M6 bolts come up through the floor of a wing's square joiner tube, 28.55 mm inside, and need threads in there that nobody can reach with a spanner. The hardest pull is about 1.7 kN, where a boom is held and the bolt reaches 9 mm past the tube's floor; other bolts reach as little as 6.6 mm. A 4 mm plywood strip at mid-height holds each thread in place through a square cut-out, which can be made to suit. Yearly need: 200.

A loose nut would turn or tip inside the tube, so I make a block that can do neither. It is sawn from 18 mm square 6061-T6 bar, 28 mm long, and tapped M6 right through. Square bar needs no machining on its sides, and they key into the strip's cut-out.

At 28 mm it fills the tube's height to within about half a millimetre, so it stands upright while the glue sets and a bolt can't tilt it. The through thread takes bolts of any reach and can go in either way up.

The shortest engagement, 6.6 mm, is still more than the bolt's diameter. At the boom, 1.7 kN on 9 mm of thread is light work for this alloy.

CAD program (CadQuery, mm):

```python
"""Nut block."""

import cadquery as cq

NUT_BLOCK = (18, 28)
NUT_BLOCK_TAP = 6


def make_nut_block():
    """Bonded into the joiner: two take the pylon, one the wing's bolt, and one the boom's"""
    side, high = NUT_BLOCK
    return (
        cq.Workplane("XY")
        .rect(side, side)
        .extrude(high)
        .faces(">Z")
        .workplane()
        .hole(NUT_BLOCK_TAP)
    )


result = make_nut_block()
```
